A thumb-opened lever that clamps bare glass in a pocket fibre cleaver. Datum: pivot axis, rear and up positive.

- Pin 2.96 mm.
- A 4 x 4 x 1 mm pad goes underneath, centred at x -15.3, its top at z -11.35 when shut.
- Clamp spring, 7 mm outside and 5.7 mm inside, at x 27, from z -13.5 to 4.8. It gives 4 N shut, 8 N open.
- A 4.6 mm post inside that spring, top at z -5.8, must end the swing at 15 degrees.
- The scoring head straddles the lever: channel 8.8 mm wide at the axis, roof at 6.6. Its rear face, 6.9 mm behind the axis, must rest on the lever with the head 17 degrees up.
- Head spring, 4.6 mm outside, stands at x -13.8, z -6.8.
- Behind the head, 12.5 mm between the base's cheeks.
- Thumb: 15 N to open, 60 N abuse.
- Light, sweat-proof; 8,000 a year.

Grip and thumb force follow from the arms. The spring's 4 N at 27 mm gives 4 x 27 / 15.3 = 7 N on the pad. Opening fully takes 9.4 N with the thumb at 23 mm, so the ribbed pad starts there and runs back to about 37 mm.

The lever is die-cast in aluminium A380, parted along its underside, then painted, and reamed at the pivot last, since paint in the bore would take up the pin's 0.04 mm of play. Its neck is about 8.2 mm wide at the axis to pass inside the head. Behind the head it widens to a 12 mm tail. The step between them is a sloped shoulder on which the raised head comes to rest.

Under the tail, a peg reaches into the clamp spring. Its end is cut at 15 degrees, so it lands flat on the post; 60 N at the tail's end puts 85 N there. Round pockets seat both springs. The neck and tail are cored from below, with side walls of about 2 mm, to save mass. Thirteen shallow grooves give the thumb its hold.

The part in CadQuery (millimetres):

```python
"""Lever."""

import cadquery as cq
from math import cos, radians, sin, tan

draft_out = 1
draft_low = 3
draft_hollow = 4
draft_seat = 5
edge_r, corner_r = 0.5, 0.8
shelf_z = 3.8
pivot_z, pivot_d = 17.3, 3
post_top = 11.5
lever_swing, lever_r, draft_neck = 15, 0.4, 1.5
nose_x, nose_top, nose_w, nose_slope = -17.8, -3.8, 8.4, 25
jaw_x, jaw_l, jaw_w, jaw_top = -15.3, 4.8, 8.2, -8.6
neck_x, neck_low, neck_w, neck_top, belly_front, belly_z = -9.3, -7.5, 8.6, 3.9, -4, -5.4
tail_w, tail_top, tail_knee, tail_end, tail_t, tail_slope = 12, 6.1, 22.3, 38.4, 4.8, 20
rib_count, rib_pitch, rib_r, rib_depth = 13, 1.25, 0.5, 0.3
lever_wall, hollow_rear = 2, 21  # cored from below
head_lift = 17
head_rear = 6.9
lug_r = 4.5
leaf_t = 0.15
facing_t = 1
pad_t = 1
clamp_spring_x, clamp_spring_d, clamp_wire, clamp_spring_top = 27, 7, 0.65, 4.8
head_spring_x = -13.8
head_spring_d = 4.6
head_spring_foot = -6.8
spring_play = 0.2


def rise(run, angle):
    return run * tan(radians(angle))


leaf_top = leaf_t + facing_t
fibre_z = shelf_z + leaf_top - pivot_z
jaw_z = fibre_z + pad_t
tail_high = tail_top + rise(tail_end - tail_knee, tail_slope)
belly_rear = tail_end - (tail_high - tail_t - belly_z) / rise(1, tail_slope)
lever_underside = [(nose_x, jaw_top), (2 * jaw_x - nose_x, jaw_top), (neck_x, neck_low), (belly_front, belly_z), (belly_rear, belly_z),
                   (tail_end, tail_high - tail_t)]


def side_view(profile):
    """An outline through corners (x, z) or (x, z, radius)."""
    outline = cq.Sketch().polygon([p[:2] for p in [*profile, profile[0]]])
    for x, z, radius in [p for p in profile if len(p) == 3]:
        outline = outline.reset().vertices(cq.selectors.NearestToPointSelector((x, z, 0))).fillet(radius)
    return outline.reset()


def slab(profile, width, z, draft, r=0, rounded=lambda normal: normal.z > 1e-6):
    """A side profile, `width` wide at height z, whose flanks lean in upward by `draft`.
    Their edges get the radius r along the faces that `rounded` picks."""
    reach = 25
    low, high = width / 2 + rise(reach, draft), width / 2 - rise(reach, draft)
    wedge = (
        cq.Workplane("YZ")
        .polyline([(-low, z - reach), (low, z - reach), (high, z + reach), (-high, z + reach)])
        .close()
        .extrude(2 * reach, both=True)
    )
    body = cq.Workplane("XZ").placeSketch(side_view(profile)).extrude(reach, both=True).intersect(wedge)
    if r:
        body = (
            body.faces()
            .filter(lambda face: abs(face.normalAt().y) < 0.9 and rounded(face.normalAt()))
            .edges("not |Y")
            .fillet(r)
        )
    return body


machined = True

under = lambda x: (x, belly_z + rise(x - belly_rear, tail_slope))
back = lambda x: (x, nose_top + rise(x - nose_x, nose_slope))
heel_x, heel_z = head_rear * cos(radians(head_lift)), -head_rear * sin(radians(head_lift))
shoulder = lambda z: (heel_x + rise(z - heel_z, head_lift - draft_out), z)  # the raised head rests on it
crest_x = nose_x + (neck_top - nose_top) / rise(1, nose_slope)
root_x, neck_end = shoulder(belly_z)[0], shoulder(tail_top)[0]
nose = [*lever_underside[:4], back(belly_front), (*back(nose_x + 0.15), edge_r)]
neck = [*lever_underside[2:5], under(neck_end), (neck_end, neck_top), (crest_x, neck_top, lug_r), back(neck_x + 0.2)]
tail = [under(root_x + 1), lever_underside[-1], (tail_end - 0.15, tail_high, edge_r), (tail_knee, tail_top), shoulder(tail_top), shoulder(0)]
neck_hollow = [(neck_x + 1, jaw_top), (neck_end + 4, jaw_top), (neck_end + 4, neck_top - lever_wall), (crest_x, neck_top - lever_wall, lug_r),
               (neck_x + 1.5, back(neck_x + 1.5)[1] - lever_wall, 1)]
tail_hollow = [(neck_end + 1, jaw_top), (hollow_rear + 0.8, jaw_top), (hollow_rear, tail_top - lever_wall, 1), (neck_end + 1.8, tail_top - lever_wall, 1)]

# the peg, cut off where the base's post stands with the lever fully open, so that the peg's end lands flat on it
post = (
    cq.Workplane("XY", origin=(0, 0, post_top - pivot_z))
    .rect(80, 20)
    .extrude(-10)
    .rotate((0, 0, 0), (0, 1, 0), -lever_swing)
)
peg = (
    cq.Workplane("XY", origin=(clamp_spring_x, 0, clamp_spring_top))
    .circle(clamp_spring_d / 2 - clamp_wire - spring_play)
    .extrude(-6, taper=draft_seat)
    .cut(post)
)

# jaw, nose, neck and tail
lever = (
    cq.Workplane("XY", origin=(jaw_x, 0, jaw_top))
    .placeSketch(cq.Sketch().rect(jaw_l, jaw_w).vertices().fillet(lever_r))
    .extrude(jaw_z - jaw_top, taper=draft_low)
    .union(slab(nose, nose_w, jaw_top, draft_neck, lever_r))
    .union(slab(neck, neck_w, neck_low, draft_neck))
    .union(slab(tail, tail_w, 0, draft_out, lever_r, lambda normal: normal.z > 1e-6 and normal.x > -0.9))
    .cut(slab(neck_hollow, neck_w - 2 * lever_wall, belly_z, draft_hollow, corner_r))
    .cut(slab(tail_hollow, tail_w - 2 * lever_wall, 0, draft_hollow, corner_r))
)

# thumb ribs
ribs = (
    cq.Workplane("XZ", origin=(tail_knee, 0, tail_top))
    .transformed(rotate=(0, 0, tail_slope))
    .pushPoints([((k + 0.5) * rib_pitch, rib_r - rib_depth) for k in range(rib_count)])
    .circle(rib_r)
    .extrude(tail_w, both=True)
)
lever = lever.cut(ribs)

# spring seats
head_seat = (
    cq.Workplane("XY", origin=(head_spring_x, 0, head_spring_foot))
    .circle(head_spring_d / 2 + spring_play)
    .extrude(8, taper=-draft_seat)
)
clamp_seat = (
    cq.Workplane("XY", origin=(clamp_spring_x, 0, clamp_spring_top))
    .circle(clamp_spring_d / 2 + spring_play)
    .extrude(-6, taper=-draft_seat)
)
lever = lever.cut(head_seat).cut(clamp_seat).union(peg)

if machined:
    lever = lever.cut(cq.Workplane("XZ").circle(pivot_d / 2).extrude(tail_w, both=True))

result = lever
```
